We need a soft lining for both sides of a drone's camera bay, 3,000 a year, and we want one part number for left and right.

The side plates stand 20.4 mm apart and the camera is 20 mm wide. Each plate has a groove on its inner face, 1.1 mm deep and 17 mm high at its floor; its sides slope out at 45 degrees to 19.2 mm at the mouth. Measured from the camera's pivot, the plate runs from 3.5 mm in front to 15 mm behind, and the groove's middle is 1.5 mm above. Two 2.5 mm holes go through the remaining 2.7 mm of plate, 1 mm behind the pivot and 6 mm above and below the groove's middle.

M2 screws pass through at the pivot and 8 mm behind it. The rear one swings down by up to 35 degrees. The camera is slid in by hand, and the lining must stay put when it is out.

The lining has to fill the groove and take up the 0.2 mm of play on each side, so it is 1.3 mm thick. TPU is soft enough to grip the camera and damp it, and moulding forms the plate and its pegs in one shot.

The plate is 17.3 x 16.6 mm, 0.6 mm short of the metal at each end and 0.2 mm clear above and below at the groove's floor. Two pegs of 2.75 mm press into the 2.5 mm holes. They are 2.4 mm long, so they do not come through, and their ends are chamfered to start easily.

Turned over for the other side, the pivot's hole would fall above the middle instead of below it. I therefore mirror the arc slot about the middle line and join each pair of screw positions with a short upright slot. One piece then fits both sides. A 0.5 mm chamfer round the face leads the camera in.

The model, in build123d:

```python
"""Camera liner. Its back lies on z = 0 with the pegs down; x runs aft from the camera's pivot, and y = 0 is the groove's middle, 1.5 mm above the pivot. The slots are symmetric, so that one piece serves both side plates."""

import math
from build123d import *

DECK_Z = 15
M2_CLEAR = 2.2
BAY_W = 20.4
CHEEK_OUTLINE = [(-81.4, DECK_Z, 0), (-80, 17.8, 3), (-80, 43.8, 0), (-77.8, 47.3, 0), (-72.5, 47.3, 0), (-61.5, 40, 0), (-61.5, 21, 0), (-73.4, 18.4, 2.2), (-73.4, DECK_Z, 0)]  # y, z, radius
CAMERA_Y, CAMERA_Z, CAMERA_SLOT_R, CAMERA_TILT = -76.5, 29, 8, 35  # a 20 x 19.5 camera, 10 long behind its pivot, tilts from level to 35 degrees up
CAMERA_W, RECESS_Z, RECESS_H, RECESS_DEPTH, LINER_LEAD_IN = 20, 30.5, 17, 1.1, 0.5
LINER_T = RECESS_DEPTH + (BAY_W - CAMERA_W) / 2
PEG_D, PEG_PRESS, PEG_L, PEG_Y, PEG_PITCH = 2.5, 0.25, 2.4, -75.5, 12
DOWN = (Align.CENTER, Align.CENTER, Align.MAX)


def polar(r, angle, x=0, y=0):
    return x + r * math.cos(math.radians(angle)), y + r * math.sin(math.radians(angle))


def camera_slot():
    """The arc in which the camera's second screw sets its tilt, about the pivot at the origin."""
    with BuildSketch() as sketch:
        SlotArc(Edge.make_three_point_arc(*(polar(CAMERA_SLOT_R, -k * CAMERA_TILT / 2) for k in range(3))), M2_CLEAR)
    return sketch.face()


PEGS = [(PEG_Y, RECESS_Z + s * PEG_PITCH / 2) for s in (1, -1)]

front, rear, drop = CHEEK_OUTLINE[1][0] + 0.6 - CAMERA_Y, CHEEK_OUTLINE[5][0] - 0.6 - CAMERA_Y, RECESS_Z - CAMERA_Z
with BuildPart() as liner:
    with BuildSketch():
        with Locations(((front + rear) / 2, 0)):
            RectangleRounded(rear - front, RECESS_H - 0.4, 1.5)
    extrude(amount=LINER_T)
    chamfer(liner.edges().group_by(Axis.Z)[-1], LINER_LEAD_IN)
    with BuildSketch():
        with Locations((0, -drop)):
            add(camera_slot())
        mirror(about=Plane.XZ)
        with Locations((0, 0), (CAMERA_SLOT_R, 0)):
            SlotCenterToCenter(2 * drop, M2_CLEAR, rotation=90)
    extrude(amount=LINER_T, mode=Mode.SUBTRACT)
    with Locations(*[(y - CAMERA_Y, z - RECESS_Z) for y, z in PEGS]):
        Cylinder((PEG_D + PEG_PRESS) / 2, PEG_L, align=DOWN)
    chamfer(liner.edges().group_by(Axis.Z)[0], 0.3)

result = liner.part
```
